Behind an appliance's curved front wall, one piece must bring light from a circuit board to four small windows and hold the panel's parts together. Coordinates are x to the right, y to the back and z up from the floor. The windows, about 4.8 mm wide, are at x/z 36/192, 57/194, 77/197 and 97/201.5. The board's front face lies at y −190, with 2.9 mm screws at 52/176 and 134/201. Two bosses in the housing, with lower ends at z 195, take screws from below at x 18 and 143, y −206. A button's 2.8 mm stem passes at 120/212.5 and needs a stop at y −199.2. At 116.5/191.5 a sensor's stalk passes inside a tube, 10.2 by 12.6 mm with a 2 mm slot across its rear end, that must be held and kept from turning. 50,000 are needed yearly.

Making carrier and light pipes in one clear PC piece saves four loose parts and fixes the pipes' pitch. It draws straight along y.

The plate is 2.2 mm thick, with its back at y −197, so its front face is the button's stop. Each pipe starts 4.4 mm thick, tapers by half a degree a side, and is cut to follow the housing's skin. To the rear it ends 1.6 mm short of the board, which leaves room for a light source.

Two bosses, 7 mm high, carry the board. A raised ring holds the sensor's tube with 0.1 mm of play a side, a cross-key keeps it from turning, and a 10 mm hole lets the stalk through. The button's stem gets 0.4 mm of play a side.

The two feet reach forward under the housing's bosses. Their screw holes are slots open at the front, so the mould forms them without a slide. The mould is polished for the pipes' sake.

The part in build123d (millimetres):

```python
"""Light guide. A clear carrier with four light pipes; it holds the panel board, and traps the button and the sensor's tube."""

import functools
import math
from build123d import *

def sind(angle):
    return math.sin(math.radians(angle))


def cosd(angle):
    return math.cos(math.radians(angle))


def tand(angle):
    return math.tan(math.radians(angle))


WALL = 2.5
RIB = 1.8
DRAFT = 0.6
PLAY = 0.2
BOSS = {2.2: 5, 2.9: 6.4, 3.9: 8.4}
PILOT = {2.2: 1.75, 2.9: 2.3, 3.9: 3.1}
CLEAR = {2.2: 2.5, 2.9: 3.2, 3.9: 4.3}
TONGUE_H = 2
SEAM_Z = 183
DECK_Z = 241
TOP_ROWS = ((SEAM_Z, 0, 213, 248, 274, 3, 2.45), (197.5, 4, 212.3, 246, 273, 3, 2.42), (214, 10, 210.7, 240, 271.5, 3.05, 2.38),
            (229, 19, 208.2, 227, 269.5, 3.05, 2.32), (DECK_Z, 28, 205.5, 203, 267, 3, 2.25), (253, 0, 200, 150, 261, 3, 2.2))
SADDLE = 54  # the housing's front sags this many degrees to each side
LIGHTS, LIGHT_D = ((36, 192), (57, 194), (77, 197), (97, 201.5)), 4.4
BUTTON_AT = (120, -222.4, 212.5)
DISC_AT = (116.5, -232.3, 191.5)
PANEL_Y, CARRIER_Y, CARRIER_T = -190, -197, 2.2  # the board's face and the carrier's back
PANEL_SCREWS = ((52, 176), (134, 201))
CARRIER_FEET, CARRIER_FOOT_Y = ((18, 195), (143, 195)), -206  # x, z of their upper face
WINDOW_TUBE = (10.2, 12.6)
TO_FRONT = Rot(90, 0, 0)


def stud(d, h, draft=DRAFT):
    """A drafted round, d across at z = 0, that narrows toward h (downward if h is negative)."""
    return Solid.make_cone(d / 2, d / 2 - abs(h) * tand(draft), abs(h), Plane.XY if h > 0 else Plane((0, 0, 0), z_dir=(0, 0, -1)))


def slab(w, l, h, corner=0, draft=DRAFT):
    """A drafted block, w by l at z = 0, that narrows toward h."""
    if not corner:
        return prism(oblong((w, l)), h, draft)
    lean = abs(h) * tand(draft)
    with BuildPart() as block:
        for z, less in ((0, 0), (h, lean)):
            with BuildSketch(Plane.XY.offset(z)):
                RectangleRounded(w - 2 * less, l - 2 * less, corner - less)
        loft(ruled=True)
    return block.part


def oblong(size):
    return [(s * size[0] / 2, t * size[1] / 2) for s, t in ((-1, -1), (1, -1), (1, 1), (-1, 1))]


def prism(points, h, draft=DRAFT):
    """A drafted prism on a counter-clockwise polygon at z = 0, that narrows toward h."""
    corners, lean, far = [Vector(*p) for p in points], abs(h) * tand(draft), []
    for before, here, after in zip(corners[-1:] + corners, corners, corners[1:] + corners[:1]):
        a, b = (Vector(0, 0, 1).cross(way).normalized() for way in (here - before, after - here))
        far.append(here + (a + b) * (lean / (1 + a.dot(b))) + Vector(0, 0, h))
    return Solid.make_loft([Wire.make_polygon(corners), Wire.make_polygon(far)], ruled=True)


def plan(z, sag, half, front, rear, n_front, n_rear, count=36):
    """Points of a cushion's outline: a superellipse whose front sags."""
    points = []
    for k in range(count):
        t = 360 * k / count
        n, length = (n_front, front) if cosd(t) > 0 else (n_rear, rear)
        reach = (abs(sind(t)) ** n + abs(cosd(t)) ** n) ** (-1 / n)
        dip = sag * (1 + cosd(180 * min(min(t, 360 - t) / SADDLE, 1))) / 2
        points.append(Vector(half * reach * sind(t), -length * reach * cosd(t), z - dip))
    return points


def hoop(points):
    return Wire([Edge.make_spline(points, periodic=True, parameters=list(range(len(points) + 1)))])


def inset(points, by):
    """A level outline, moved inward."""
    return [p + Vector(0, 0, 1).cross(b - a).normalized() * by for a, p, b in zip(points[-1:] + points, points, points[1:] + points[:1])]


@functools.cache
def cushion(rows, wall=0):
    """Half of the housing from its seam on, or with wall the room inside it."""
    rings = [plan(*row) for row in rows]
    way = 1 if rows[-1][0] > rows[0][0] else -1
    if wall:
        inner = [[p - Vector(0, 0, way * (TONGUE_H + 0.5)) for p in inset(rings[0], wall - 0.1)]]
        for below, ring, above in zip(rings, rings[1:], rings[2:]):
            normals = [(b - a).cross(up - down).normalized() * way for a, b, down, up in zip(ring[-1:] + ring, ring[1:] + ring[:1], below, above)]
            inner.append([p - normal * wall for p, normal in zip(ring, normals)])
        rings = inner + [[p - Vector(0, 0, way * wall) for p in inset(rings[-1], wall / 5)]]
    return Solid.make_loft([hoop(ring) for ring in rings])


back = Pos(0, CARRIER_Y, 0) * TO_FRONT
left, right = CARRIER_FEET[0][0] - 6, CARRIER_FEET[1][0] + 6
outline = [(left, 183), (44, 170), (142, 170), (right, 183), (right, 197), (126, 218), (109, 218), (88, 205), (left, 197)]
with BuildPart() as guide:
    add(back * prism(outline, CARRIER_T))
    for x, z in LIGHTS:
        add(back * Pos(x, z, 0) * stud(LIGHT_D, 60, 0.5) & cushion(TOP_ROWS))
        add(back * Pos(x, z, 0) * stud(LIGHT_D, CARRIER_Y - PANEL_Y + 1.6))
    for x, z in PANEL_SCREWS:
        add(back * Pos(x, z, 0) * stud(BOSS[2.9], CARRIER_Y - PANEL_Y))
        add(Pos(x, PANEL_Y, z) * TO_FRONT * stud(PILOT[2.9], 12), mode=Mode.SUBTRACT)
    for x, z in CARRIER_FEET:
        add(back * Pos(x, z - WALL / 2, 0) * slab(10, WALL + 0.14, CARRIER_Y - CARRIER_FOOT_Y + 4.5))
        with Locations((x, CARRIER_FOOT_Y, z)):
            Cylinder(CLEAR[2.9] / 2, 4 * WALL, mode=Mode.SUBTRACT)
        add(Pos(x, CARRIER_FOOT_Y, z) * TO_FRONT * slab(CLEAR[2.9], 4 * WALL, 6, 0, -3), mode=Mode.SUBTRACT)
    with Locations(back * Pos(DISC_AT[0], DISC_AT[2])):
        add(stud(WINDOW_TUBE[1] + 3, CARRIER_T + 2.5))
        with Locations((0, 0, CARRIER_T)):
            add(stud(WINDOW_TUBE[1] + 0.2, 2.5, -6), mode=Mode.SUBTRACT)
        add(slab(WINDOW_TUBE[1] + 1.5, RIB + 0.08, CARRIER_T + 2.5, 0, 1))
        add(stud(WINDOW_TUBE[0] - PLAY, CARRIER_T + 2.5, -DRAFT), mode=Mode.SUBTRACT)
    with Locations(back * Pos(BUTTON_AT[0], BUTTON_AT[2])):
        Cylinder(1.8, 3 * CARRIER_T, mode=Mode.SUBTRACT)

result = guide.part
```
